- Three cables, 4 to 7 mm thick, need a fixed path along the inside of a field robot's frame, from a rear post towards a moving slide. This part supports them.
- Datum: the post's front inner corner, at the guide's lower edge. Distances run forward, inward and up.
- The post's flat inner face runs back from the datum; the part is fixed there.
- A steel stay, 16 wide and 8 thick, meets its lower edge 240 forward and 33 inward.
- The cables are tied at 13, 23 and 34 up, on the inward side, and leave inward 242 forward.
- People hold on to it when they reach into the machine: 100 N sideways at any point.
- Rain and dust. 20 a year.

A single strip standing on edge gives the cables a wall to lie against and can be welded to both post and stay, so I use S235, laser cut, rolled and painted. It is 43 mm high, which takes the three tie heights with room above and below. A tie round the whole strip would keep no cable at its height, so it has 5 mm holes at 8, 17 and 29 up, in two rows 40 and 220 along the straight run, for ties 2.5 wide. The top cable's tie goes over the upper edge, with its head above the cable to keep it from riding up.

It laps the post by 30 mm, then kinks inward by 7.5 degrees, which brings it over the stay. Past the cables' exit it runs on and curves inward through 62 degrees at R120.

That free end sets the thickness. It lies about 172 mm from the stay, so a 100 N pull gives 17,200 N mm. At 6.35 mm the modulus is 43 x 6.35² / 6 = 289 mm³ and the stress 60 N/mm². Across a row of tie holes 28 mm of height is left, with a modulus of 188 mm³, so even the full moment would give only 91 N/mm² there. A 3 mm strip would reach 267 and stay bent. The end's corners are rounded to 5 mm, because hands meet them. Hands grip the long edges too, and the laser leaves those sharp, so they are broken by 0.5 mm before painting.

The model, in OpenSCAD:

```openscad
// Cable guide. A curved strip from the rear post, along which the cables run towards the slide; the origin is on the post's corner, with X inward, Y back and Z up.

$fn = 360;

FLAT = 6.35;
GUIDE_Z = [502, 545];
GUIDE_LAP = 30;
GUIDE_RUN = 282;
GUIDE_R = 120;
GUIDE_ANGLE = 7.5;
GUIDE_TURN = 62;
TIE_HOLE_D = 5;
TIE_ROWS = [40, 220];  // the rows are measured along the straight run
TIE_HOLES_Z = [8, 17, 29];
EDGE_BREAK = 0.5;  // hands grip the long edges

kink = 8;
tip = 6;
height = GUIDE_Z[1] - GUIDE_Z[0];
eps = 0.01;

// The strip's cross-section, with its long edges broken
module section() {
    b = EDGE_BREAK;
    polygon([
        [b, 0], [FLAT - b, 0], [FLAT, b], [FLAT, height - b],
        [FLAT - b, height], [b, height], [0, height - b], [0, b]
    ]);
}

// Each piece starts at the origin and heads along -Y
module straight(length) {
    rotate([90, 0, 0]) linear_extrude(length) section();
}

// r is the radius on the inside of the bend
module bend(r, angle) {
    translate([r + FLAT, 0, 0])
        rotate(180)
            rotate_extrude(angle = angle)
                translate([r, 0]) section();
}

// Moves the children to the end of a bend
module after_bend(r, angle) {
    translate([r + FLAT, 0, 0])
        rotate(angle)
            translate([-r - FLAT, 0, 0]) children();
}

module end_outline(inset) {
    r = tip - 1;
    hull() {
        translate([-eps, inset]) square([eps, height - 2 * inset]);
        for (z = [r, height - r])
            translate([tip - r, z]) circle(r - inset);
    }
}

// The free end, with rounded corners and the edge break all round
module free_end() {
    hull()
        for (inset = [0, EDGE_BREAK]) {
            side = EDGE_BREAK - inset;
            translate([FLAT - side, 0, 0])
                rotate([90, 0, -90])
                    linear_extrude(FLAT - 2 * side) end_outline(inset);
        }
}

module tie_holes() {
    for (x = TIE_ROWS, z = TIE_HOLES_Z)
        translate([-eps, -x, z])
            rotate([0, 90, 0]) cylinder(d = TIE_HOLE_D, h = FLAT + 2 * eps);
}

union() {
    translate([0, GUIDE_LAP, 0]) straight(GUIDE_LAP + eps);
    bend(kink, GUIDE_ANGLE);
    after_bend(kink, GUIDE_ANGLE) {
        difference() {
            translate([0, eps, 0]) straight(GUIDE_RUN + 2 * eps);
            tie_holes();
        }
        translate([0, -GUIDE_RUN, 0]) {
            bend(GUIDE_R, GUIDE_TURN);
            after_bend(GUIDE_R, GUIDE_TURN) free_end();
        }
    }
}
```
